- Sits between a drone's battery pack (0.86 kg, soft-cased) and the sliding plate it is strapped to, and keeps the pack from creeping.
- Datum: the plate's centre line, y aft from the craft's middle.
- The plate has hexagonal openings, 11 mm from centre to corner, at y -22, 4, 39 and 66. Its tail tapers from 46 mm wide at y 88 to 32 mm at y 93, where it ends, and is hollowed to y 89.5 in the middle.
- 20 mm straps, 1.2 mm thick, pass through slots at y -25 and 64, whose inner edges are at x ±22.75.
- A stop for the pack ends at y -47.
- Rails on both sides, from y -23 to 70, reach 3.1 mm below the plate's underside, and the plate can lift by another 0.4 mm. Packs wider than the 54 mm between the rails must not touch them.
- Outdoors, -10 to 40 °C.
- 300 a year.

Thickness matters most here. At 13 mm the pad stands 9.9 mm below the rails, and still 9.5 mm when the plate is lifted, so a wide pack rests on rubber and not on the rails. Strap pull hardly changes that: 100 N over some 4,800 mm² is about 0.02 MPa.

It is the straps of a wide pack that need so much. From the slots the webbing slants outward to the pack's sides, and the rails stand in its way from x ±27. A 4 mm pad would keep the pack itself off the rails, but round a 60 mm pack the webbing would reach x ±30.8 at their lower edges, 3.8 mm too far, and jam the plate. A pad 1 or 2 mm thicker would not cure that. 4 mm suits only packs up to 50 mm wide: round those the webbing reaches x ±26.2, 0.8 mm short of the rails.

The 13 mm pad suits packs up to 60 mm wide, but no wider. From the slots' inner edges, 1.5 mm above the plate's underside, the webbing slants out by 7.25 mm in 14.5 mm, and even with the plate lifted its outer face passes the rails' lower edges at x ±26.6. That is 0.4 mm clear, more than the plate's 0.25 mm of play to either side. The 9 mm beyond a 4 mm pad cost 43 cm³ of rubber, about 60 g at 1.4 g/cm³.

The stop is 8 mm deep, and the pack would slide under it. Its designer is asked to make it 9 mm deeper, 17 mm in all.

Chloroprene rubber grips the pack's wrapping and stands weather. The pad is bonded to the plate.

It is 45 mm wide, so its edges stay 0.25 mm inside the strap slots and the webbing passes outside them. It starts at y -44, 3 mm behind the stop, and follows the plate's tail to y 93. That gives the pack 137 mm to lie on. The four hexagons repeat the plate's openings and save weight.

The sheet is water-jet cut, which gives clean edges in 13 mm rubber without squeezing it out of shape. It must not be laser cut: burnt chloroprene gives off hydrogen chloride, which is poisonous and corrodes the machine.

The part in CadQuery (millimetres):

```python
"""Battery pad."""

import cadquery as cq

TRAY_PAD_T = 13  # keeps the straps of a 60 mm wide pack clear of the rails
TRAY_HEXAGONS, TRAY_HEXAGON_R = (-22, 4, 39, 66), 11
TRAY_PAD_OUTLINE = [(22.5, -44, 2), (22.5, 88, 4), (16, 93, 2), (8, 89.5, 10)]


def symmetric(half):
    """The corners of a whole outline, from those on its +x side."""
    return [*half, *[(-x, *rest) for x, *rest in reversed(half)]]


corners = symmetric(TRAY_PAD_OUTLINE)
pad = cq.Workplane("XY").polyline([corner[:2] for corner in corners]).close().extrude(TRAY_PAD_T)
for x, y, radius in corners:
    corner_edge = cq.selectors.NearestToPointSelector((x, y, TRAY_PAD_T / 2))
    pad = pad.edges("|Z").edges(corner_edge).fillet(radius)

tray_hexagons = (
    cq.Workplane("XY")
    .pushPoints([(0, y) for y in TRAY_HEXAGONS])
    .polygon(6, 2 * TRAY_HEXAGON_R)
    .extrude(TRAY_PAD_T)
    .edges("|Z")
    .fillet(2)
)

result = pad.cut(tray_hexagons)
```
